The thumb of a powered rehabilitation glove is closed on its palm side by this piece, which also lifts the thumb when the glove opens the hand. It meets an arched cloth back along a flat rim. Measured along the thumb from the middle of the back's mouth, that rim is 27.4 mm wide at 5 mm, where the pad begins, 26 at 46 mm, and closes round over 10 mm to end at 72 mm. The back's mouth is slanted: on the side away from the index finger its edge starts only at 9.7 mm, and from 5 mm to there the pad meets the black cloth root of the thumb instead. At the end joint, 38 mm along, the thumb is up to 21 mm wide and 17 thick, and the back already takes 10.7 mm of that thickness. The joint bends 55°; the lifting force is up to 6 N near the tip. The piece touches skin and sweat. Plan for 20,000 a year.

At the end joint 6.3 mm of thumb is left below the rim. The pad is 10.3 mm deep there outside, 8.3 inside, so the thumb fits with about 2 mm to spare.

I shape it from 2 mm four-way stretch neoprene on a heated last. A flat blank would need a dart at the tip, and its seam would lie under the 6 N lift.

The depth runs from 11 mm at the open end to 9.5 at 46 mm, then drops faster as the thumb thins. Almost all of that depth is curved, so the section is a shallow bowl with no upright wall to fold over when the joint bends. Along the rim the width follows the back's edge, and both close over the same last 10 mm, so they can be sewn edge to edge round the tip without easing one to the other.

The model, in build123d:

```python
"""Thumb pad, drawn palm side up. Its rim lies at z = 0, and y runs along the thumb from the middle of the back's mouth."""

import math
from collections import namedtuple
from itertools import pairwise
from build123d import *

ORANGE_T = 2
FAR = 250  # beyond every edge of the pad
Row = namedtuple("Row", "y left right rise curve")
Last = namedtuple("Last", "rows dome")  # the tip closes over the length of its dome
LAST_FOOT, LAST_PAST, LAST_SECTIONS = 4, 3, 16  # it reaches so far under the cloth's rim and past its mouth
THUMB_BACK = Last((Row(-12, -13.5, 13.5, 26, 16), Row(30, -13.5, 13.5, 14.9, 12), Row(72, -11.5, 11.5, 3.8, 3.5)), 10)
THUMB_PAD = Last((Row(5, -13.7, 13.7, 11, 10.5), Row(46, -13, 13, 9.5, 9), Row(72, -11.5, 11.5, 5.3, 5)), THUMB_BACK.dome)


def trim(x=(-FAR, FAR), y=(-FAR, FAR), z=(-FAR, FAR)):
    """The room between straight cuts."""
    return Solid.make_box(x[1] - x[0], y[1] - y[0], z[1] - z[0], Plane((x[0], y[0], z[0])))


def row_at(last, y, wall=0):
    """The section at y, on a fair curve through the rows, so far inside the cloth's face."""
    def fair(y):
        shares = [math.prod((y - other.y) / (row.y - other.y) for other in last.rows if other is not row) for row in last.rows]
        return [sum(share * size for share, size in zip(shares, sizes)) for sizes in zip(*last.rows)]

    row = Row(*fair(y))
    inset = Row(*(wall * math.hypot(1, b - a) for a, b in zip(fair(y - 0.5), fair(y + 0.5))))
    left, right, into = row.left + inset.left, row.right - inset.right, y - last.rows[-1].y + last.dome
    full = math.sqrt(1 - (into / (last.dome - wall)) ** 2) if last.dome and into > 0 else 1
    middle, half = (left + right) / 2, (right - left) / 2 * full
    return Row(y, middle - half, middle + half, (row.rise - inset.rise) * full, (row.curve - inset.rise) * full)


def on_row(row, angle):
    """A point of a section's curved top, from its right side over to its left."""
    middle, half = (row.left + row.right) / 2, (row.right - row.left) / 2
    return Vector(middle + half * math.cos(math.radians(angle)), row.y, row.rise - row.curve * (1 - math.sin(math.radians(angle))))


def arch(row):
    top = Edge.make_spline([on_row(row, angle) for angle in range(0, 181, 15)], [(0, 0, way * row.curve * math.radians(15)) for way in (1, -1)], parameters=list(range(13)), scale=False)
    corners = top @ 1, (row.left, row.y, -LAST_FOOT), (row.right, row.y, -LAST_FOOT), top @ 0
    return Face(Wire([top, *(Edge.make_line(a, b) for a, b in pairwise(corners))]))


def last_body(last, wall=0):
    """The solid inside the cloth's face; with wall, the last itself. Its sections close up toward a tip."""
    past, shares = LAST_PAST if wall else LAST_PAST / 2, [k / LAST_SECTIONS for k in range(LAST_SECTIONS + 1)]
    start, end = last.rows[0].y - past, last.rows[-1].y + (-wall if last.dome else past)
    places = [end - (end - start) * (max(share, 0.02) ** 2 if last.dome else share) for share in shares]
    return Solid.make_loft([arch(row_at(last, y, wall)).outer_wire() for y in places])


last = THUMB_PAD
thickness = ORANGE_T
keep = None

with BuildPart() as piece:
    add(last_body(last))
    add(trim(y=(last.rows[0].y, last.rows[-1].y + last.dome), z=(0, FAR)), mode=Mode.INTERSECT)
    add(last_body(last, thickness), mode=Mode.SUBTRACT)
    if keep:
        add(keep, mode=Mode.INTERSECT)

result = piece.part
```
